Each coil of our servo motor has two sides lying in the stator's slots. We need the insulation that keeps one coil side off the steel, at 310 V DC from the drive.

Take the motor's axis and the tooth's centre line as datum. The tooth's flank is 3.0 from that line. The shoe's face is 25.5 from the axis and the yoke's face 33.4. On the fourth side, a 0.25 mm separator stands on the slot's middle, 15° from the tooth's line. The steel is 38 long, and the coil may sit 0.25 off its middle.

The coil is wound with this insulation already in place, then slid over the tooth from outside, and all of it is potted in resin. The winding is expected to reach 120 to 135 °C. Every tenth of a millimetre here costs copper. We need 1.44 million a year, for either side of the coil.

A moulded wall would be several times thicker than film, and this slot has no width to spare. So the liner is 0.2 mm film of PEN, a polyester, cut on a steel-rule die and folded hot.

Four creases wrap it round the coil side: along the tooth, the shoe and the yoke, with a 3.7 mm flap from each end over the fourth side. The flaps hold the wires together while the coil slides on. The gap of about 0.7 mm between them faces the separator, which covers it.

It stands 0.05 mm off tooth, shoe and yoke, so it does not scrape. At 41.2 long it passes the steel by 1.6 at each end, and still by 1.35 when the coil sits off the middle. It is the same from end to end, so one shape turned over serves both sides.

The cheaper film is PET, whose long-term limit is about 130 °C. The winding may reach 135, so PET would fall 5 °C short. PEN is of class F, for 155 °C, which leaves 20 °C in hand and takes no more of the slot. It costs more, but a liner weighs only 0.26 g. The separator over the gap is PET too and gets just as hot, so its designer is asked to change it to PEN at the same 0.25 mm. The winding's temperature still has to be measured.

The part in FreeCAD (millimetres):

```python
"""Slot liner. Folded round one side of a coil, between it and tooth, shoe and yoke; the separator covers the gap between its flaps."""

from math import cos, radians, tan

import FreeCAD as App
import Part
from FreeCAD import Vector

SLOTS = 12
YOKE_FLAT = 33.4
TOOTH_W = 6
SHOE_R = 25.5
TOOTH_PLAY = 0.05
LINER_T, LINER_L, LINER_FLAP = 0.2, 41.2, 3.7  # PEN film, class F
SEPARATOR_T = 0.25


def lean(depth, angle):
    return depth * tan(radians(angle))


def rounded(points, radius, inset=0):
    """A bar as long as the liner on a polygon, given anticlockwise, with rounded corners."""
    outline = Part.Face(Part.makePolygon(points + points[:1]))
    if inset:
        outline = outline.makeOffset2D(-inset, 2)
    bar = outline.extrude(Vector(0, 0, LINER_L)).translated(Vector(0, 0, -LINER_L / 2))
    return bar.makeFillet(radius, [e for e in bar.Edges if e.BoundBox.ZLength > LINER_L / 2])


LINER_IN, LINER_OUT, LINER_Y = SHOE_R + TOOTH_PLAY, YOKE_FLAT - TOOTH_PLAY, TOOTH_W / 2 + TOOTH_PLAY


def slot_side(x):
    """From a tooth's middle to the separator."""
    return lean(x, 180 / SLOTS) - SEPARATOR_T / 2 / cos(radians(180 / SLOTS))


def liner_points():
    """The corners of half a slot."""
    return [
        Vector(LINER_IN, LINER_Y, 0),
        Vector(LINER_OUT, LINER_Y, 0),
        Vector(LINER_OUT, slot_side(LINER_OUT), 0),
        Vector(LINER_IN, slot_side(LINER_IN), 0),
    ]


outer, inner = liner_points()[2:]
liner = rounded(liner_points(), 2 * LINER_T).cut(rounded(liner_points(), LINER_T, inset=LINER_T))

gap_w = (outer - inner).Length - 2 * LINER_FLAP
gap = Part.makeBox(gap_w, 1, LINER_L, Vector(-gap_w / 2, -0.5, -LINER_L / 2))
gap = gap.rotated(Vector(0, 0, 0), Vector(0, 0, 1), 180 / SLOTS).translated((outer + inner) * 0.5)
liner = liner.cut(gap)

result = liner
Part.show(result)
```
